This cap closes the front of a 60 mm square stepper motor and carries it: its mounting face, the datum, sits on a bracket with a 36 H8 bore 2 mm deep and four M4 threads on a 50 mm square, whose 7 mm screw heads are driven from behind. A stator stack with a 35 H6 bore starts 11 mm behind the face, its winding ends stand 4.5 mm forward between radii of 19 and 27 mm, and four M3 screws on 33 × 52.5 mm, with heads 5.5 mm across and 2.7 mm high over their washers, clamp it from the front. In the stack's bore turns a 34.9 mm rotor, which starts 2.1 mm behind the stack's front. A 26 × 8 mm ball bearing has its front 3.1 mm behind the face, turns with its 15.1 mm inner ring, whose shaft leaves at 8 mm, must share the stack's axis within microns, and brings 105 N sideways and 24 N forward, while the stack brings 0.82 N·m; 30,000 are needed a year.

The bearing and the stack's bore must share one axis, so one lathe setting cuts both the 26.005 mm seat and a 35.01 mm spigot that presses lightly into the bore. The spigot is 1.7 mm long, which keeps it 0.4 mm clear of the rotor, and carries the seat on past the joint, so an 11 mm cap holds the whole 8 mm bearing. A relief, 19 mm wide and 0.7 mm deep, frees the inner ring.

At this volume the rest is die-cast in A380, with draft and 0.6 mm left for turning. The flange is a full 60 mm square, 7 mm thick. Behind it the corners are cut away by 10 mm, which leaves 5 mm round each mounting screw's axis. The hollow is 7 mm deep and clears the winding ends by 2.5 mm. Counterbores of 5.8 × 3.2 mm sink the M3 heads 0.5 mm below the face. The pilot, 35.98 mm and 1.5 mm high, is undercut at its root so that the flange seats flat.

The part in build123d (millimetres):

```python
"""Front cap."""

from functools import cache
from math import hypot, radians, tan
from build123d import *

FRAME = 60
FLANGE_T, FLANGE_R = 7, 4
LOBE_W, LOBE_R, NOTCH_R = 40, 2.5, 4  # the corners are notched to clear the mounting screws
FRONT_L = 11
STACK_FRONT = -FRONT_L
MOUNT_PITCH, MOUNT_D = 50, 4.5
PILOT_D, PILOT_H = 35.98, 1.5
PILOT_RELIEF_W, PILOT_RELIEF = 0.5, 0.15  # an undercut at the pilot's root lets the flange seat flat
RECESS_D, RECESS_DEPTH, SHAFT_HOLE_D = 18, 0.7, 10
POCKET_R, POCKET_W, POCKET_ARC, POCKETS = 14, 3.4, 50, 4
TIE_X, TIE_Y = 33, 52.5
TIE_CLEAR_D = 3.4
COUNTERBORE_D, COUNTERBORE_DEPTH = 5.8, 3.2
STOCK = 0.6  # left on turned faces
DRAFT_OUT, DRAFT_IN, SHALLOW_DRAFT = 1.2, 2.5, 7.5
CAST_R = 1
CHAMFER = 0.3
FRONT_ROOM_R = 27.4
FRONT_ROOM_DEPTH = 7
BAY_W, BAY_R, BAY_STEP = 35, 3, 0.1  # a flat-sided bay to each side of that room
HUB_D = 36
SPIGOT_D, SPIGOT_H, SPIGOT_RELIEF = 35.01, 1.7, 0.2  # 35 k6, a light press that centres the cap in the stator's bore
RING_RELIEF_D, RING_RELIEF_DEPTH = 19, 0.7  # clears the bearing's inner ring
SHOE_R = 19.3
ROTOR_CLEAR = 0.4
ROTOR_FRONT = STACK_FRONT - SPIGOT_H - ROTOR_CLEAR
BEARING_W = 8
SEAT_D = 26.005  # H6
SHOULDER_L = 2
FRONT_BEARING = ROTOR_FRONT + SHOULDER_L
FRONT_SEAT_FLOOR = FRONT_BEARING + BEARING_W


def from_axis(vertex):
    return round(hypot(vertex.X, vertex.Y), 3)


def grid(width, height):
    return [(sx * width / 2, sy * height / 2) for sx, sy in ((1, 1), (-1, 1), (-1, -1), (1, -1))]


BASE = (Align.CENTER, Align.CENTER, Align.MIN)
TOP = (Align.CENTER, Align.CENTER, Align.MAX)
PARTING = Plane.XY.offset(STOCK)
MOUNT_HOLES, TIE_HOLES = grid(MOUNT_PITCH, MOUNT_PITCH), grid(TIE_X, TIE_Y)


@cache
def body_outline():
    """The notched square of the stack and of the cap behind its flange."""
    with BuildSketch() as outline:
        Rectangle(FRAME, LOBE_W)
        Rectangle(LOBE_W, FRAME)
        fillet(outline.vertices().group_by(from_axis)[0], NOTCH_R)
        fillet(outline.vertices().group_by(from_axis)[-1], LOBE_R)
    return outline.sketch


@cache
def coil_room(radius, depth):
    """The cast hollow round a cap's hub, from the raw joint face down to -depth."""
    with BuildPart() as room:
        with BuildSketch(PARTING) as mouth:
            Circle(radius)
            RectangleRounded(2 * (radius + BAY_STEP), BAY_W, BAY_R)
            fillet(mouth.vertices().group_by(from_axis)[0], BAY_R)
        extrude(amount=-depth - STOCK)
        draft(room.faces().filter_by(Plane.XY, reverse=True), PARTING, -DRAFT_IN)
        with Locations((0, 0, STOCK)):
            Cone(HUB_D / 2 + (depth + STOCK) * tan(radians(DRAFT_IN)), HUB_D / 2, depth + STOCK, align=TOP, mode=Mode.SUBTRACT)
        fillet(room.edges().group_by(Axis.Z)[0], CAST_R)
    return room.part


@cache
def cored(diameter, depth, corner=0):
    """A core pin with draft: diameter at z = 0, its tip at -depth."""
    with BuildPart() as pin:
        Cone(diameter / 2 - depth * tan(radians(DRAFT_IN)), diameter / 2, depth, align=TOP)
        if corner:
            fillet(pin.edges().sort_by(Axis.Z)[0], corner)
    return pin.part


@cache
def raw_hub_bore(seat_depth):
    """The cored bearing seat, from the raw top of the spigot; seat_depth is measured from the joint face."""
    top = SPIGOT_H + STOCK
    with BuildPart() as bore:
        with Locations((0, 0, top)):
            add(cored(SEAT_D - STOCK, top + seat_depth - STOCK, CAST_R))
            add(cored(RING_RELIEF_D + 2 * (top + seat_depth) * tan(radians(DRAFT_IN)), top + seat_depth + RING_RELIEF_DEPTH, CHAMFER))
    return bore.part


@cache
def hub_turning(seat_depth):
    """What the lathe takes off a cap's inner side: joint face, spigot and bearing seat."""
    spigot, seat, top = SPIGOT_D / 2, SEAT_D / 2, SPIGOT_H + STOCK
    with BuildPart() as chips:
        with BuildSketch(Plane.XZ):
            Polygon((0, -seat_depth), (seat, -seat_depth), (seat, SPIGOT_H - CHAMFER), (seat + CHAMFER, SPIGOT_H),
                    (spigot - CHAMFER, SPIGOT_H), (spigot, SPIGOT_H - CHAMFER), (spigot, -SPIGOT_RELIEF), (SHOE_R, -SPIGOT_RELIEF),
                    (SHOE_R, 0), (FRAME, 0), (FRAME, top), (0, top), align=None)
        revolve(axis=Axis.Z)
    return chips.part


FRONT_JOINT = Pos(0, 0, STACK_FRONT) * Rot(180, 0, 0)  # the front cap's inner side
FRONT_SEAT_DEPTH = FRONT_SEAT_FLOOR - STACK_FRONT


@cache
def front_casting():
    """The front cap as it leaves the die, which parts at the raw mounting face."""
    with BuildPart() as cap:
        with BuildSketch(PARTING):
            RectangleRounded(FRAME, FRAME, FLANGE_R)
        extrude(amount=-FLANGE_T - STOCK)
        with BuildSketch(PARTING):
            add(body_outline())
        extrude(amount=-FRONT_L - 2 * STOCK)
        draft(cap.faces().filter_by(Plane.XY, reverse=True), PARTING, -DRAFT_OUT)
        with Locations(PARTING):
            Cone(PILOT_D / 2 + STOCK, PILOT_D / 2 + STOCK - PILOT_H * tan(radians(SHALLOW_DRAFT)), PILOT_H, align=BASE)
        with BuildSketch(Plane.XY.offset(PILOT_H - RECESS_DEPTH)):
            Circle(RECESS_D / 2)
            for k in range(POCKETS):
                with BuildLine(mode=Mode.PRIVATE) as line:
                    CenterArc((0, 0), POCKET_R, (k + 0.5) * 360 / POCKETS - POCKET_ARC / 2, POCKET_ARC)
                SlotArc(line.edge(), POCKET_W)
        extrude(amount=RECESS_DEPTH + STOCK, taper=-SHALLOW_DRAFT, mode=Mode.SUBTRACT)
        with Locations(FRONT_JOINT):
            add(coil_room(FRONT_ROOM_R, FRONT_ROOM_DEPTH), mode=Mode.SUBTRACT)
            with Locations((0, 0, STOCK)):
                Cone(HUB_D / 2, HUB_D / 2 - SPIGOT_H * tan(radians(SHALLOW_DRAFT)), SPIGOT_H, align=BASE)
            add(raw_hub_bore(FRONT_SEAT_DEPTH), mode=Mode.SUBTRACT)
        with Locations((0, 0, PILOT_H - RECESS_DEPTH)):
            add(cored(SHAFT_HOLE_D, FLANGE_T), mode=Mode.SUBTRACT)
        with Locations(*[(x, y, STOCK) for x, y in TIE_HOLES]):
            add(cored(COUNTERBORE_D - STOCK, COUNTERBORE_DEPTH), mode=Mode.SUBTRACT)
        with Locations(*[(x, y, STOCK) for x, y in MOUNT_HOLES]):
            add(cored(MOUNT_D - STOCK, FLANGE_T + STOCK), mode=Mode.SUBTRACT)
    return cap.part


PILOT_PROFILE = [  # radius and z, from the pilot's end to the mounting face
    (PILOT_D / 2 - CHAMFER, PILOT_H), (PILOT_D / 2, PILOT_H - CHAMFER), (PILOT_D / 2, PILOT_RELIEF_W), (PILOT_D / 2 - PILOT_RELIEF, 0)]

top = PILOT_H + STOCK
with BuildPart() as cap:
    add(front_casting())
    with BuildSketch(Plane.XZ):  # mounting face and pilot
        Polygon((0, PILOT_H), *PILOT_PROFILE, (FRAME, 0), (FRAME, top), (0, top), align=None)
    revolve(axis=Axis.Z, mode=Mode.SUBTRACT)
    chamfer(cap.faces().filter_by(Plane.XY).sort_by_distance((FRAME / 2, 0, 0))[0].outer_wire().edges(), CHAMFER)
    with Locations(FRONT_JOINT):
        add(hub_turning(FRONT_SEAT_DEPTH), mode=Mode.SUBTRACT)
    with Locations(*MOUNT_HOLES):
        Hole(MOUNT_D / 2)
    with Locations(*TIE_HOLES):
        CounterBoreHole(TIE_CLEAR_D / 2, COUNTERBORE_D / 2, COUNTERBORE_DEPTH)

result = cap.part
```
